Customers bolt their grippers to this piece, the last one of a 7 kg robot arm. It turns with the wrist's gear. Heights are from the gear's output face.

- Tool side: ISO 9409-1-31.5-4-M5, at 19 mm: 40 mm spigot, 6 long; 20 mm recess, 4 deep; four M5 on a 31.5 mm circle; one 5 mm dowel hole.
- Gear: cup with an 11 mm bore, 2 mm thick, and eight M4 × 8 screws on a 19.5 mm circle from 0°.
- Bearing: the inner ring, 50 mm bore and 57.7 outside, ends at 7 mm and is clamped against you. The clamping ring has a 27 mm bore and eight M3 × 8 screws on a 35 mm circle from 22.5°, which reach 5 mm into you.
- Oil seal: 55 mm bore, from 8 to 13 mm.

Torque peaks at 23 N m, tilting at 56 N m. Coolant reaches the front. 500 a year.

Tools are changed often and a seal lip runs on the rim, so aluminium threads and an aluminium track would wear. I turn it from C45, drill, tap and ream it on the mill, and nickel plate it against coolant.

From the back it grows in steps. A 10.98 mm nose centres the gear's cup. A 26.98 mm spigot carries the clamping ring. Then comes a 55 mm collar from 7 to 13 mm: its rear face clamps the bearing and its rim is the seal's track. In front is the standard 40 mm spigot.

The eight M4 screws drive by friction. At about 6 kN each, 8 × 6 kN × 0.15 × 9.75 mm = 70 N m, three times the peak.

Threads enter from both ends of a short piece, so their angles matter. The tool's M5 holes lie at 45°, midway between the M3 holes, and about 6.5 mm round the circle from them.

CAD program (CadQuery, mm):

```python
"""Tool flange."""

import math
import cadquery as cq

HAND = 84
LEAD = 0.5  # lead-in chamfers
PUSH = 0.02
PITCH = {3: 0.5, 4: 0.7, 5: 0.8}


def ring(pcd, count, start=0, at=(0, 0)):
    """Spots on a bolt circle."""
    return [(at[0] + pcd / 2 * math.cos(t), at[1] + pcd / 2 * math.sin(t)) for t in (math.radians(start + 360 * k / count) for k in range(count))]


def polar(r, angle, at=(0, 0)):
    return ring(2 * r, 1, angle, at)[0]


CUP_DEPTH = 7.5
CUP_BOLTS = 8
CUP_BOSS_T = 2
CUP_BOSS_PCD = 19.5
CUP_BORE = 11
J6_SEAL = (55, 63, 5)
J6_BEARING = (50, 66, 8)
J6_SEAT_X = 57.5
J6_BEARING_X = 64
J6_OUT_X = J6_SEAT_X + CUP_DEPTH
CLAMP_RING_BORE = 27
CLAMP_RING_SCREWS = ring(35, 8, 22.5)
TOOL_D, TOOL_PCD, TOOL_RECESS, TOOL_SPIGOT_L = 40, 31.5, (20, 4), 6  # ISO 9409-1-31.5-4-M5

CUP_BOSS_SCREWS = ring(CUP_BOSS_PCD, CUP_BOLTS)
J6_FRONT_X = J6_BEARING_X + J6_BEARING[2]
TOOL_L = HAND - J6_OUT_X
TOOL_SHOULDER = J6_FRONT_X - J6_OUT_X


def drill(body, kind, up, at, spots, d, depth):
    """Cuts tapped or reamed blind holes from a face that looks up (1) or down (-1) and lies at a height."""
    r = d / 2
    core = (d - (PITCH[d] if kind == "tap" else 0.2)) / 2
    drilled = depth + (2.5 * PITCH[d] if kind == "tap" else 1)  # the depth of the drill's full diameter
    profile = [(0, -0.01), (r, -0.01), (r, depth), (core, depth), (core, drilled), (0, drilled + 0.6 * core)]
    tool = cq.Workplane("XZ").polyline([(x, at - up * z) for x, z in profile]).close().revolve(360, (0, 0, 0), (0, 1, 0))
    for x, y in spots:
        body = body.cut(tool.translate((x, y, 0)))
    return body


start = 0.3 - CUP_BOSS_T
boss_r = (CUP_BORE - PUSH) / 2
clamp_r = (CLAMP_RING_BORE - PUSH) / 2
seal_r = J6_SEAL[0] / 2
spigot_r = (TOOL_D - PUSH) / 2
recess_r = TOOL_RECESS[0] / 2
seal_end = TOOL_L - TOOL_SPIGOT_L
recess_floor = TOOL_L - TOOL_RECESS[1]

# half section as (radius, z)
section = [
    (0, start),
    (boss_r - LEAD, start),
    (boss_r, start + LEAD),
    (boss_r, 0),
    (clamp_r - LEAD, 0),
    (clamp_r, LEAD),
    (clamp_r, TOOL_SHOULDER),
    (seal_r - LEAD, TOOL_SHOULDER),
    (seal_r, TOOL_SHOULDER + LEAD),
    (seal_r, seal_end - LEAD),
    (seal_r - LEAD, seal_end),
    (spigot_r, seal_end),
    (spigot_r, TOOL_L - LEAD),
    (spigot_r - LEAD, TOOL_L),
    (recess_r + LEAD, TOOL_L),
    (recess_r, TOOL_L - LEAD),
    (recess_r, recess_floor),
    (0, recess_floor),
]

part = cq.Workplane("XZ").polyline(section).close().revolve(360, (0, 0, 0), (0, 1, 0))

part = drill(part, "tap", -1, 0, CUP_BOSS_SCREWS, 4, 7.2)  # flexspline's screws
part = drill(part, "tap", 1, TOOL_L, ring(TOOL_PCD, 4, 45), 5, 7.5)  # tool's screws
part = drill(part, "ream", 1, TOOL_L, [polar(TOOL_PCD / 2, 90)], 5, 6)  # tool's dowel
part = drill(part, "tap", -1, TOOL_SHOULDER, CLAMP_RING_SCREWS, 3, 5.8)  # clamp ring's screws

result = part
```
